- Stiffens the forked nose of a drone's body by tying its floor and roof plates together, one brace on each side.
- Datum: the axis of a 3.2 mm hole that passes through both plates; y runs aft.
- The plates' inner faces are 21 mm apart, and each plate is 1.5 mm thick.
- The floor plate also has a 2.1 mm hole at y = 10 mm. The roof has none there.
- The brace has to keep its heading when it is fastened from below and, later, from above.
- Nothing may stand out below the floor plate at the 2.1 mm hole.
- Used outdoors in damp air.
- 6,000 are needed a year.

A round pillar would hold the plates apart, but a longer foot along the body also resists rocking fore and aft. Flat bar already has that shape: 6 × 16 mm aluminium 6061-T6, sawn to 21 mm, drilled and tapped in a jig, then anodised against damp. No milling of the outline is needed.

The screw axis lies 3 mm from the front end. There is an M3 thread 8 mm deep at top and bottom, on a tapping hole drilled right through.

One screw at each end would let the brace swing as it tightens. So the lower face has a second hole, 10 mm aft, reamed to 1.98 mm and 5.5 mm deep, for a pressed 2 mm dowel. Left 1.4 mm proud, the dowel enters the floor plate and stays within its 1.5 mm.

A 5 mm eye crosses the brace at mid-height, 5.5 mm aft of the screws.

CAD program (build123d, mm):

```python
"""Nose brace. An aluminium post with a cross hole; it stiffens the fork."""

from build123d import *

BAY = 21
SPACER_THREAD = 8
M3 = 3
M3_CORE = 2.5
BRACE_T = 6
BRACE_W = 16
BRACE_SCREW_IN, BRACE_EYE, BRACE_EYE_AT = 3, 5, 5.5     # the eye is measured from the screws' axis
DOWEL_AT = 10
DOWEL_SEAT_D = 1.98
DOWEL_SEAT_L = 5.5
ABOVE = (Align.CENTER, Align.CENTER, Align.MIN)

with BuildPart() as brace:
    with BuildSketch():
        with Locations((0, BRACE_W / 2 - BRACE_SCREW_IN)):
            Rectangle(BRACE_T, BRACE_W)
    extrude(amount=BAY)
    Cylinder(M3_CORE / 2, BAY, align=ABOVE, mode=Mode.SUBTRACT)
    with Locations((0, 0, SPACER_THREAD / 2), (0, 0, BAY - SPACER_THREAD / 2)):
        Cylinder(M3 / 2, SPACER_THREAD, mode=Mode.SUBTRACT)
    with Locations((0, BRACE_EYE_AT, BAY / 2)):
        Cylinder(BRACE_EYE / 2, BRACE_T, rotation=(0, 90, 0), mode=Mode.SUBTRACT)
    with Locations((0, DOWEL_AT, 0)):
        Cylinder(DOWEL_SEAT_D / 2, DOWEL_SEAT_L, align=ABOVE, mode=Mode.SUBTRACT)

result = brace.part
```
